This housing carries a robot's rotating forearm and encloses its gears in grease. Datum: the rear face on a flat plate, and the forearm axis; places are (across, up), with across to the right as seen from the front; depths forward.

- Two bearings 70 × 100 × 16 mm, starting at 52 and 124 mm; a seal 80 × 100 × 10 mm in front.
- Layshaft at (−79.7, −21.4), its 26 × 8 mm bearing starting at 50 mm.
- Gears: 151.5 mm diameter on the axis, to 46 mm deep; 89.6 mm on the layshaft, to 22 mm.
- Plate: 6 mm pins at (−96, 40) and (−42, −85); M6 screws at (0, −93), (86, −35), (62, 69), (−60, 71), (−133, 10) and (−115, −72).
- The forearm's flange turns at 157 mm and bears a zero mark on top.
- Tilting moment up to 950 N m. Grease must be changeable.
- 400 a year.

Two bearings 72 mm apart turn 950 N m into about 13 kN each, so their seats must share one stiff body. I cast it in A356, in sand with one core, and bore it from both ends.

The rear is a gear chamber of 81 mm radius round the axis and 50 mm round the layshaft. With draft, the large gear keeps over 3 mm of clearance. Chamber walls are 7 mm, and the 14 mm front wall holds the layshaft's bearing.

Ahead of it stands a nose tapering from 122 to 116 mm. The bore narrows to 92 mm between the bearings, which gives each outer ring a 4 mm shoulder to push against. The nose ends at 154 mm, 3 mm short of the turning flange, with a milled zero line on top.

Six ears carry the screws on a 12 mm rim, and two reamed holes take the pins. Two M8 × 1 ports in the front wall serve for filling and draining grease.

The model, in CadQuery:

```python
"""Axis 4 case: the housing of the forearm's axis.

x runs forward along that axis, and the rear face lies at x = 130, so a depth in the brief is x - 130. Places are (y, z).
"""

import math
import cadquery as cq

CENTRE = (0, 0)
LEAD_IN = 0.5
TIGHT = 0.015
PLUG_PITCH, PORT_THREAD = 1, 10  # DIN 908 plugs M8 x 1
SYNC_LINE = 2  # width and depth of the marks that meet at an axis's zero
DRAFT = 2


def polar(radius, angle, about=CENTRE):
    return about[0] + radius * math.cos(math.radians(angle)), about[1] + radius * math.sin(math.radians(angle))


def inset(circles, by):
    return [(u, v, r - by) for u, v, r in circles]


def outline(circles, level):
    """The wire of a band laid anticlockwise round circles (y, z, radius)."""
    pairs = list(zip(circles, circles[1:] + circles[:1]))
    normals = [math.degrees(math.atan2(b[1] - a[1], b[0] - a[0]) - math.acos((a[2] - b[2]) / math.dist(a[:2], b[:2]))) for a, b in pairs]
    band = cq.Workplane("YZ", origin=(level, 0, 0))
    for k, (u, v, r) in enumerate(circles):
        turn = (normals[k] - normals[k - 1]) % 360
        start, middle, end = [polar(r, normals[k - 1] + turn * f, (u, v)) for f in (0, 0.5, 1)]
        band = band.lineTo(*start) if k else band.moveTo(*start)
        band = band.threePointArc(middle, end)
    return band.close().val()


def prism(circles, start, end, edge=0):
    """An outline drawn from start to end, narrowing by the draft, its far edge rounded."""
    narrowed = inset(circles, (end - start) * math.tan(math.radians(DRAFT)))
    body = cq.Workplane(obj=cq.Solid.makeLoft([outline(circles, start), outline(narrowed, end)], True))
    return body.edges(">X").fillet(edge) if edge else body


def rods(diameter, start, end, places=(CENTRE,)):
    return cq.Workplane("YZ", origin=(start, 0, 0)).pushPoints(list(places)).circle(diameter / 2).extrude(end - start)


def turned(profile, at=CENTRE):
    """A profile of (diameter, level) revolved about a line along x."""
    return (
        cq.Workplane("XY", origin=(0, *at))
        .polyline([(level, diameter / 2) for diameter, level in profile])
        .close()
        .revolve(360, (0, 0, 0), (1, 0, 0))
    )


def seat(diameter, mouth, floor, at=CENTRE):
    """A bore with a lead-in at its mouth."""
    step = math.copysign(LEAD_IN, floor - mouth)
    return turned([(0, mouth), (diameter + 2 * LEAD_IN, mouth), (diameter, mouth + step), (diameter, floor), (0, floor)], at)


LAYSHAFT_BEARING = 195
LAYSHAFT_AT = polar(1.25 * (12 + 120) / 2, LAYSHAFT_BEARING)
CASE_BACK, CASE_FLOOR, CASE_FRONT, CASE_NOSE = 130, 180, 194, 284
CASE_EARS = [polar(93, -90), polar(93, -22), polar(93, 48), polar(93, 130), polar(62, 150, LAYSHAFT_AT), polar(62, 235, LAYSHAFT_AT)]
CASE_RIM = [(*CASE_EARS[0], 9), (0, 0, 89), (*CASE_EARS[1], 9), (0, 0, 89), (*CASE_EARS[2], 9), (0, 0, 89), (*CASE_EARS[3], 9), (*CASE_EARS[4], 9),
            (*LAYSHAFT_AT, 58), (*CASE_EARS[5], 9)]
CASE_CHAMBER = [(0, 0, 81), (*LAYSHAFT_AT, 50)]
CASE_PINS = [(-96, 40), (-42, -85)]
SPINDLE_BEARINGS = (182, 254)
LAYSHAFT_END = CASE_FLOOR + 8
NOSE_SYNC = [(0, 55), (0, 60)]
CASE_PORTS = [(-84, 10), (-72, -52)]  # fill and drain

bore, width = 100 - TIGHT, 16  # 61914

# outside
case = (
    prism(inset(CASE_RIM, -0.5), CASE_BACK, CASE_BACK + 12)
    .union(prism(inset(CASE_CHAMBER, -7), CASE_BACK + 1, CASE_FRONT, 12))
    .union(turned([(0, CASE_FRONT - 1), (138, CASE_FRONT - 1), (122, CASE_FRONT + 9), (116, CASE_NOSE), (0, CASE_NOSE)]))
)

# room
case = case.cut(prism(CASE_CHAMBER, CASE_BACK, CASE_FLOOR, 3).union(rods(92, CASE_BACK, CASE_NOSE)))

# bearing seats
case = case.cut(seat(bore, CASE_FLOOR, SPINDLE_BEARINGS[0] + width)).cut(seat(bore, CASE_NOSE, SPINDLE_BEARINGS[1]))
case = case.cut(seat(26, CASE_FLOOR, LAYSHAFT_END + 0.5, LAYSHAFT_AT)).cut(rods(20, CASE_FLOOR, LAYSHAFT_END + 1, [LAYSHAFT_AT]))

# sync line
case = case.cut(
    cq.Workplane("YZ", origin=(CASE_NOSE, 0, 0))
    .center(0, (NOSE_SYNC[0][1] + NOSE_SYNC[1][1]) / 2)
    .slot2D(math.dist(*NOSE_SYNC) + SYNC_LINE, SYNC_LINE, 90)
    .extrude(-SYNC_LINE)
)

# screw plugs' holes, each with a flat face
mouth = CASE_FRONT - 2
case = (
    case.cut(rods(8, mouth, mouth - PORT_THREAD, CASE_PORTS))
    .cut(rods(8 - PLUG_PITCH, mouth, mouth - 15, CASE_PORTS))
    .cut(rods(14, mouth, mouth + 3, CASE_PORTS))
)

# M6 clearance holes and counterbores
head = CASE_BACK + 8
case = case.cut(rods(6.6, CASE_BACK - 10, head, CASE_EARS)).cut(rods(12, head, head + 60, CASE_EARS))

# dowel holes
floor = CASE_BACK + 8
for pin in CASE_PINS:
    case = case.cut(turned([(0, CASE_BACK), (6 + 2 * LEAD_IN, CASE_BACK), (6, CASE_BACK + LEAD_IN), (6, floor), (5.8, floor), (5.8, floor + 1),
                            (0, floor + 1 + 5.8 / 2 * math.tan(math.radians(20)))], pin))

result = case
```
